Technicians draw an upright instrument panel of 3 mm stainless steel 304 forward out of a cleanroom machine by two handles near its lower edge, 240 handles a year in all. The handle's middle is 33 mm above that edge on the panel's front face; a closed service door leaves 44 mm in front of the face, and the nearest gauge begins 28 mm to one side of the handle's middle. A panel with its instruments weighs about 11 kg, and one handle may have to take all of it for a moment, 11 x 9.81 = 108 N in any direction.

A bow of 6 mm round bar in stainless steel 304 does this with two bends and no joint of its own. It is the panel's own steel, so both ends are welded straight to the face and no screw can work loose. Polishing leaves a smooth surface that wipes clean.

The legs stand 50 mm apart, one above the other, which leaves 44 mm between them for the fingers. This keeps the bow narrow beside the gauge, and its lower leg is still 5 mm above the panel's edge. The bar's axis is 28 mm from the face: fingers get 25 mm behind it, and its front, at 31 mm, stays 13 mm behind the closed door. Both bends have a 10 mm radius on the axis.

With 108 N along the panel, each leg takes 54 N. Even as a free cantilever it sees 54 x 28 = 1512 N mm at the weld, and 1512 / 21.2 mm³ is 71 MPa, about a third of the steel's yield strength.

The part in build123d (millimetres):

```python
"""Panel handle."""

from build123d import *

def span(size):
    return (-size / 2, size / 2) if isinstance(size, (int, float)) else tuple(sorted(size))


HANDLE_D, HANDLE_PITCH, HANDLE_H, HANDLE_BEND = 6, 50, 28, 10

with BuildPart() as part:
    near, far = span(HANDLE_PITCH)
    with BuildLine(Plane.YZ) as path:
        FilletPolyline((near, 0), (near, HANDLE_H), (far, HANDLE_H), (far, 0), radius=HANDLE_BEND)
    with BuildSketch() as rod:
        with Locations((0, near)):
            Circle(HANDLE_D / 2)
    sweep(rod.sketch, path.line)

result = part.part
```
